Warm air from a drone's processor must leave the top deck without touching the circuit boards, and any rain that gets in must find its way out. Please design the passage. Places are x/y from mid-body, y rearward; heights count from the belly.

The blower's snout is 26 wide, stands from 137 to 147 and ends at y -56; its mouth is 24 wide and opens from 140 to 146. Over the blower, as far back as y -58, lies the intake duct's shelf, from 147.2 to 148.2, and a rib of the lid closes the room between the shelf's rear edge and the ceiling. The heat sink's base is 36 x 44, centred at 0/-27, from 140.6 to 144.1; its fins reach 150.6. The lid's ceiling is at 148.7, and at 152 within x ±33 and y up to 80. Its two outlets lie at x ±39 to ±51, y 32 to 73, with undersides at 147.1; a 2.4 mm ledge for the mesh leaves them open at x ±41.4 to ±48.6, y 34.4 to 70.6.

A 5 mm light pipe passes at 0/13, and a power button about 17 across comes down at 0/56. The main board's top is at 137.6, and its front edge at y -52. A drip pan lies below, x ±22, y -99 to -33. We build 20,000 a year.

An open trough sealed up against the lid does the job with one wall fewer than a closed pipe, and it leaves a two-plate mould without slides. I choose PC-ABS with 1.2 mm walls, since the duct carries only air.

The front takes the blower's snout in a notch that is open upward; above the snout, the shelf and the lid's rib close it. The floor has an opening 1.1 mm larger all round than the heat sink's base. A squeezed foam strip closes that gap, so the fins stand in the stream while the board below stays outside it.

Behind the sink the trough forks round the power button, and each branch ends under one outlet. The light pipe passes through a close hole. The floor steps up by 2.8 mm between y 17 and 22.

Water runs to the lowest point, a small sump at the snout. A 5 x 2 mm weep there drops it into the pan, ahead of the board.

The part in build123d (millimetres):

```python
"""Exhaust duct. Sealed to the cover and round the heat sink's base, it leads the blower's air through the fins to the outlets, apart from all boards."""

from math import atan2, copysign, cos, radians, sin, tan
from build123d import *

ROOF_H = 150.5
CROWN_H = 155
SHELL_WALL = 1.8
NOSE_GAP = 1.1
SIDE_X = 67.5
FRONT_Y = -137.5
TAIL_Y = 119
BEACON_Y = 13
BUTTON_Y = 56
OUTLET = (39, 51, 32, 73)
DUCT = (-31, 31, -129.2, -58)
EXHAUST_FLOOR = [(17, 140.6), (22, 143.4)]
DUCT_WALL = 1.2
WEEP = (5, 2)
BLOWER_Y = -76
CHIP_Y = -27
SINK_HALF = 22
SINK_BASE = (18, 3.5)
PACK_H = 78.5
PLANES = {"z": (Plane.XY, 1), "x": (Plane.YZ, 1), "y": (Plane.XZ, -1)}


def slope(angle):
    return tan(radians(angle))


def both(half):
    """The left half of an outline or a pattern, and its mirror image."""
    return [*half, *[(-p[0], *p[1:]) for p in reversed(half)]]


def rect(u0, u1, v0, v1, radius=0):
    return [(u0, v0, radius), (u1, v0, radius), (u1, v1, radius), (u0, v1, radius)]


def contour(corners, level=0, inset=0, axis="z"):
    """A closed sketch through corners (u, v, radius), square to the axis at that level, drawn in by inset."""
    plane, sign = PLANES[axis]
    if sum(a[0] * b[1] - a[1] * b[0] for a, b in zip(corners, [*corners[1:], corners[0]])) < 0:
        corners = corners[::-1]
    points, bends = [Vector(c[0], c[1], sign * level) for c in corners], []
    for k, point in enumerate(points):
        a, b = (point - points[k - 1]).normalized(), (points[(k + 1) % len(points)] - point).normalized()
        turn = atan2(a.cross(b).Z, a.dot(b))
        point += Vector(0, 0, 1).cross(a + b) * (inset / (1 + a.dot(b)))
        if len(corners[k]) > 2 and corners[k][2]:
            radius = max(corners[k][2] - inset * copysign(1, turn), 0.3)
            run = radius * tan(abs(turn) / 2)
            bends.append([point - a * run, point + (b - a).normalized() * radius * (1 / cos(turn / 2) - 1), point + b * run])
        else:
            bends.append([point])
    edges = []
    for bend, following in zip(bends, [*bends[1:], bends[0]]):
        edges += [Edge.make_three_point_arc(*bend)] if len(bend) == 3 else []
        edges.append(Edge.make_line(bend[-1], following[0]))
    return Wire(edges).moved(plane.location)


def blend(*sections, axis="z"):
    """A ruled loft through sections (corners, level) or (corners, level, inset)."""
    return Solid.make_loft([contour(*section, axis=axis) for section in sections], ruled=True)


def stack(corners, *levels, axis="z"):
    """One outline lofted through levels (place, inset): draft, bevels and rounded edges."""
    return blend(*[(corners, *level) for level in levels], axis=axis)


def pad(corners, start, end, draft=0, axis="z"):
    """An extrusion from start to end that narrows by its draft."""
    if draft:
        return stack(corners, (start, 0), (end, abs(end - start) * slope(draft)), axis=axis)
    plane, sign = PLANES[axis]
    return Solid.extrude(Face(contour(corners, start, axis=axis)), plane.z_dir * sign * (end - start))


def coved(floor, inset, radius):
    """The levels of a pocket's rounded floor edge; the radius points from the floor to the mouth."""
    return [(floor + radius * (1 - sin(radians(angle))), inset + abs(radius) * (1 - cos(radians(angle)))) for angle in (0, 30, 60, 90)]


def turned(profile, u=0, v=0, axis="z"):
    """A profile (radius, place along the axis, corner radius) revolved about the axis through u, v."""
    plane, sign = PLANES[axis]
    face = Face(contour([(p[0], sign * p[1], *p[2:]) for p in profile], axis="y"))
    return Solid.revolve(face, 360, Axis.Z).moved(plane.location * Pos(u, v))


def post(u, v, d, start, end, draft=0, axis="z"):
    """A round boss or hole, d across at its start."""
    return turned([(0, start), (d / 2, start), (d / 2 - abs(end - start) * slope(draft), end), (0, end)], u, v, axis)


def pair(solid):
    """A feature of the left side, and its mirror image."""
    return [solid, solid.mirror(Plane.YZ)]


def cut(*solids):
    add(list(solids), mode=Mode.SUBTRACT)


def crown_room():
    return stack(rect(-33.5, 33.5, -101, 80, 5), (ROOF_H - SHELL_WALL - 0.1, 0), *coved(CROWN_H - 3, 1.6, -1.2)[1:])


def mouth_bosses(mouth):
    x0, x1, y0, y1 = mouth
    return pair(pad(rect(x0 - 1.5, x1 + 1.5, y0 - 1.5, y1 + 1.5, 3), ROOF_H - 0.5, ROOF_H - 3.4, 2))


def sink_outline():
    return rect(-SINK_BASE[0], SINK_BASE[0], CHIP_Y - SINK_HALF, CHIP_Y + SINK_HALF)


def exhaust_room(inset):
    """The exhaust duct's body, drawn in by inset at its walls and its floor."""
    _, wide, front, rear = OUTLET
    plan = both([(21.4, DUCT[3], 1.5), (21.4, front - 8, 3), (29, front + 1, 3), (wide - 1.15, front + 1, 2), (wide - 1.15, rear - 1, 2), (28, rear - 1, 3), (14, BUTTON_Y - 12, 3)])
    (y0, low), (y1, high) = EXHAUST_FLOOR
    floor = [(DUCT[3] - 1, low + inset), (y0 - inset / 4, low + inset), (y1 - inset / 4, high + inset), (rear + 1, high + inset), (rear + 1, CROWN_H), (DUCT[3] - 1, CROWN_H)]
    return stack(plan, (CROWN_H - 2, inset), (low - 1, inset + 0.15)) & pad(floor, -SIDE_X, SIDE_X, axis="x")


def under_cover():
    """The room below the top cover's ceiling."""
    return (pad(rect(-80, 80, FRONT_Y, TAIL_Y), PACK_H, ROOF_H - SHELL_WALL) + crown_room()).cut(*mouth_bosses(OUTLET))


low, snout = EXHAUST_FLOOR[0][1], BLOWER_Y + 20.1
with BuildPart() as part:
    add(exhaust_room(0) & under_cover())
    cut(exhaust_room(DUCT_WALL))
    add(pad(rect(-14.4, 14.4, snout + 0.05, snout + 3.6), low + 0.5, low - 1.8, 1))
    cut(pad(rect(-13.1, 13.1, DUCT[3] - 1, snout), low - 2, CROWN_H, -0.6))  # takes the blower's snout
    cut(pad([(snout, low - 0.7), (snout + 3, low + DUCT_WALL + 0.1), (snout, low + DUCT_WALL + 0.1)], -12, 12, axis="x"))
    cut(stack(rect(-WEEP[0] / 2, WEEP[0] / 2, snout - 1, snout + WEEP[1], 0.6), (low - 2, -0.05), (low - 0.7, 0), (low + 2, -0.1)))  # its lowest point weeps into the tray's pan
    cut(stack(sink_outline(), (low - 0.1, -NOSE_GAP), (low + DUCT_WALL + 0.1, -NOSE_GAP - 0.02)), post(0, BEACON_Y, 5.1, low - 1, low + 2, -1))

result = part.part
```
